Between the crank of a torch head and the torch clamp we need a piece that sets how far forward and how low the torch sits, and that lets the clamp tilt.

Origin at the crank's pivot, x forward, y up. There an M8 screw with a spring washer presses the piece against a flat crank face, 19 mm wide. The clamp pivots on an M6 screw at x 37, y −52. It has a second M6 screw 20 mm in front of the first and a flat base rounded to 52 mm diameter. It must tilt 90° each way from upright, come to a stop there, and lock at any angle between.

The torch and its hose weigh 2 kg, with their axis 28 mm from the face that the clamp sits on. The arc is close, so expect heat and spatter. We build 400 a year.

All the joints lie in one plane, so a flat plate does the job. I laser-cut it from 5 mm S235 and blacken it. Steel stands the spatter, and at this thickness it is stiff enough without ribs.

A disc of 28 mm radius backs the clamp's round base. In it an arc slot, 6.6 mm wide on a 20 mm radius, spans 180°. The second screw runs in the slot: its ends are the 90° stops, and tightening both screws locks any angle. Outside the slot 4.7 mm of rim remains.

The arm to the crank is 19 mm wide, like the face that it bears on. The offset torch bends it sideways with 20 × 0.0305 = 0.6 N m. Across the pivot hole, on (19 − 8.2) × 5²/6 = 45 mm³, that is 14 MPa. The pivot holes, 8.2 and 6.2 mm, are drilled after cutting so that they are round and square to the plate.

The part in build123d (millimetres):

```python
"""Link. x forward and y up from its pivot."""

from build123d import *

X, Y, Z = (1, 0, 0), (0, 1, 0), (0, 0, 1)
LOW = Align.CENTER, Align.CENTER, Align.MIN
CLEAR = {2: 2.4, 3: 3.4, 4: 4.5, 5: 5.5, 6: 6.6, 8: 8.5}
CLAMP_T = 19
CRANK_R = 14
LINK_T, LINK_REACH, LINK_DROP, LINK_R, LINK_EYES, ARC_R, ARC = 5, 37, 52, 28, (8.2, 6.2), 20, 90


def frame(at, way, x=None):
    """A place whose z points along way."""
    return Location(Plane(at, x_dir=x or (Y if abs(way[0]) == 1 else X), z_dir=way))


def holes(points, way, d, depth, sink=0):
    """Holes that start at the points and run along way; sink is the depth of a 90 degree lead-in."""
    with Locations(*[frame(p, way) for p in points]):
        Cylinder(d / 2, depth, align=LOW, mode=Mode.SUBTRACT)
        if sink:
            Cone(d / 2 + sink, d / 2, sink, align=LOW, mode=Mode.SUBTRACT)


eye = LINK_REACH, -LINK_DROP
with BuildPart() as link:
    with BuildSketch() as outline:
        w = CLAMP_T / 2
        Polygon((-w, CRANK_R), (-w, eye[1] - LINK_R), (eye[0], eye[1] - LINK_R), (eye[0], eye[1] + LINK_R), (w, eye[1] + LINK_R), (w, CRANK_R), align=None)
        fillet(outline.vertices().filter_by(lambda v: v.X < eye[0] - 1), 8)
        with Locations(eye):
            Circle(LINK_R)
        with BuildLine(mode=Mode.PRIVATE) as arc:
            CenterArc(eye, ARC_R, -ARC, 2 * ARC)
        SlotArc(arc.wire(), CLEAR[6], mode=Mode.SUBTRACT)
    extrude(amount=LINK_T)
    holes([(0, 0, 0)], Z, LINK_EYES[0], LINK_T)
    holes([(*eye, 0)], Z, LINK_EYES[1], LINK_T)

result = link.part
```
